This part lifts a contact board to the vessels in a bench pulse instrument as their drawer shuts. In the raised position, x runs forward from the vessels' centre line, y from the middle, z from the guide slots' axes.

The board fills x −98 to 14, y ±66.5, with its underside at z 4.9 and 3.2 mm holes at (−93, ±61.5) and (−17, ±53). Its pins, centred within x ±7, press down with 28 N. Their 1,000 V tails reach z 3.5, over an earthed floor at z −13.

Fixed faces at y ±74 have slots 5.3 wide and 4 deep, which drop forward at 20° from x −17 and 9. Travel is 17.5 mm. The drawer's step pushes back at x 14, y ±70, z −6.5 to 6, with 95 N at worst. Springs pull from (−84.5, ±82, −1.25) toward (−32, ±82, −7).

15 to 40 °C; 1,000 yearly.

The job is to guide a live board up a slope and keep it off earthed metal. Glass-filled nylon insulates and is stiff, and one moulding gives tray, guides and spring ears together.

The tray is 147 mm wide, 0.5 mm clear of each fixed face. Four 5 mm stubs reach 3.5 mm into the slots. If the drawer's 95 N wedges them, the slots push back with 95 / sin 20° = 278 N. Should two stubs take it all, each sees 139 x 2.25 / (π x 5³ / 32) = 25 MPa. The mould parts through the stubs' axes, so they need no slides.

The board rests on three cross ribs, the front wall and four bosses, whose 2.4 mm bores take its screws. A 2.5 mm floor lies 5 mm below the live tails. The tray is 8 mm high, so when lowered by 6 mm it still overlaps the drawer's step by 4.5 mm.

CAD program (CadQuery, mm):

```python
"""Contact carrier. An insulating tray under the contact board; z from the axis of its four stubs."""

import cadquery as cq

BOARD_T = 1.6
ROD_Y = 82
NEST_X, PAD_Z = 232, 44  # the vessels' centre line, and the plane in which they are contacted
DRAWER_DRAFT = 0.6
PUSH_X = 246
BARREL_H = 10
PIN_H = BARREL_H + 1.5  # as pressed
CONTACT_TOP = PAD_Z - PIN_H
CONTACT_Z = CONTACT_TOP - BOARD_T
CONTACT_BOARD = (-98, PUSH_X - NEST_X, 66.5)
STUB_D = 5
STUB_X = (-17, 9)
STUB_Z = 26
STUB_Y = 77.5
CARRIER_Y, CARRIER_H, CARRIER_WALL, RIB_X, RIB_T = 73.5, 8, 2.5, (-62, -36, STUB_X[0]), 2
CONTACT_SCREWS = [(-93, -61.5), (-93, 61.5), (RIB_X[-1], -53), (RIB_X[-1], 53)]
EAR_X = -86
EAR_R = 4
EAR_HOLE = 3


def drafted(size, low, high, x=0, radius=1, taper=DRAWER_DRAFT, blend=0):
    """A block of that size at the height low, which narrows toward the height high, and may be rounded there."""
    outline = cq.Sketch().rect(*size).vertices().fillet(radius)
    block = cq.Workplane("XY", origin=(x, 0, low)).placeSketch(outline).extrude(high - low, taper=taper)
    if blend:
        block = block.faces(">Z" if high > low else "<Z").edges().fillet(blend)
    return block


CARRIER_L = PUSH_X - NEST_X - CONTACT_BOARD[0]
CARRIER_AT, CARRIER_FLOOR = CONTACT_BOARD[0] + CARRIER_L / 2, CARRIER_WALL - CARRIER_H / 2


def carrier_room():
    """The pockets between the ribs."""
    ribs = [CONTACT_BOARD[0] + CARRIER_WALL - RIB_T / 2, *RIB_X, PUSH_X - NEST_X - CARRIER_WALL + RIB_T / 2]
    return [drafted((front - rear - RIB_T, 2 * (CARRIER_Y - CARRIER_WALL)), CARRIER_H / 2, CARRIER_FLOOR, (rear + front) / 2, 1.5, blend=1)
            for rear, front in zip(ribs, ribs[1:])]


floor, high = CARRIER_FLOOR, CONTACT_Z - STUB_Z
carrier = (
    cq.Workplane("XY", origin=(CARRIER_AT, 0, -CARRIER_H / 2))
    .rect(CARRIER_L, 2 * CARRIER_Y)
    .extrude(CARRIER_H / 2)
    .edges("|Z")
    .fillet(2)
    .union(drafted((CARRIER_L, 2 * CARRIER_Y), 0, CARRIER_H / 2, CARRIER_AT, 2))
)
for pocket in carrier_room():
    carrier = carrier.cut(pocket)
for x in (*RIB_X, CONTACT_BOARD[1] - CARRIER_WALL / 2):
    carrier = carrier.union(drafted((RIB_T, 2 * CONTACT_BOARD[2]), CARRIER_H / 2, high, x, 0.5))

for x, y in CONTACT_SCREWS:
    boss = cq.Solid.makeCone(3.2, 3.1, high - floor, cq.Vector(x, y, floor))
    carrier = carrier.union(cq.Workplane(obj=boss))
carrier = (
    carrier.copyWorkplane(cq.Workplane("XY", origin=(0, 0, high)))
    .pushPoints(CONTACT_SCREWS)
    .hole(2 * 1.2)
)

for side in (-1, 1):
    stubs = (
        cq.Workplane("XZ", origin=(0, side * (CARRIER_Y - 1), 0))
        .pushPoints([(x, 0) for x in STUB_X])
        .circle(STUB_D / 2)
        .extrude(-side * (STUB_Y - CARRIER_Y + 1))
    )
    carrier = carrier.union(stubs)

# ears for the springs
for side in (-1, 1):
    ear = (
        cq.Workplane("XY")
        .center(EAR_X, side * (ROD_Y - EAR_R + 1))
        .slot2D(4 * EAR_R - 2, 2 * EAR_R, 90)
        .extrude(-CARRIER_WALL)
    )
    eye = cq.Workplane("XY").center(EAR_X, side * ROD_Y).circle(EAR_HOLE / 2).extrude(-CARRIER_WALL)
    carrier = carrier.union(ear.cut(eye))

result = carrier
```
